The rear wall of a drone's power bay carries everything that people plug in or press from behind. Datum: middle of its bottom edge.

The bay is 264 mm wide and 296 mm high. Angles behind the wall have M4 threads at 0, ±42 and ±84 mm, 18 mm from the bottom and from the top. Two 8 mm steel straps run down the outside at ±52 mm.

It must hold a 20 mm tether inlet in the middle at 46 mm height, a 16 mm stop button with a 30 mm head at 157 mm, and two aerials with 6.35 mm studs at ±100 mm, 46 mm high. The button's thread allows a panel of up to 5 mm.

Converters inside shed up to 1 kW, so air must pass. 100 a year.

The wall is flat, lightly loaded and full of holes. I rout it from 2 mm phenolic laminate, which insulates near the 750 V inlet and needs no tool at 100 a year.

Ten M4 screws in two rows hold it to the angles, so a push on the button is spread along top and bottom. The inlet and button sit on the centre line, between the straps; the aerials stand outside them. Their holes are 20.3, 16.2 and 6.5 mm, close enough that the nuts clamp on a full rim.

For air there are four 40 mm ports and ten slots of 32 × 9 mm, about 7,700 mm² in all. The straps cover about a fifth of that. The openings also admit driven rain, which is the price of cooling this way.

The model, in CadQuery:

```python
"""Bay back. It carries the stop button, the tether inlet and the two aerials."""

import cadquery as cq

CLEAR = {3: 3.4, 4: 4.5, 5: 5.5, 6: 6.6, 8: 9.0, 10: 10.5}
BOTH = (1, -1)
PANEL_T = 2
INLET_Z = 46
INLET_D = 20
STOP_D = 16
WHIP_X = 100
BAY_W = 264
BAY_H = 296
BAY_MIDDLE, BAY_PORT_D, BAY_PORT, BAY_SLOT = 157, 40, (61, 83), (32, 9)
BAY_SLOTS = [(x, z) for x in (-BAY_PORT[0], BAY_PORT[0]) for z in (-26, 0, 26)] + [(0, z) for z in (-83, -56, 56, 83)]
RAIL_FACE = 18
RAIL_FACE_XS = (-84, -42, 0, 42, 84)


def mirrored(points):
    return sorted({(a * x, b * y) for x, y in points for a in BOTH for b in BOTH})


def bay_plate(middle_d):
    return (
        cq.Workplane("XY")
        .box(BAY_W, BAY_H, PANEL_T, centered=(True, False, False))
        .edges("|Z")
        .fillet(3)
        .faces(">Z")
        .workplane(origin=(0, 0, 0))
        .pushPoints([(0, BAY_MIDDLE)])
        .hole(middle_d)
        .pushPoints([(x, BAY_MIDDLE + z) for x, z in mirrored([BAY_PORT])])
        .hole(BAY_PORT_D)
        .pushPoints([(x, BAY_MIDDLE + z) for x, z in BAY_SLOTS])
        .slot2D(*BAY_SLOT)
        .cutThruAll()
        .pushPoints([(x, z) for x in RAIL_FACE_XS for z in (RAIL_FACE, BAY_H - RAIL_FACE)])
        .hole(CLEAR[4])
    )


plate = (
    bay_plate(STOP_D + 0.2)
    .pushPoints([(0, INLET_Z)])
    .hole(INLET_D + 0.3)
    .pushPoints([(s * WHIP_X, INLET_Z) for s in BOTH])
    .hole(6.5)
)

result = plate
```
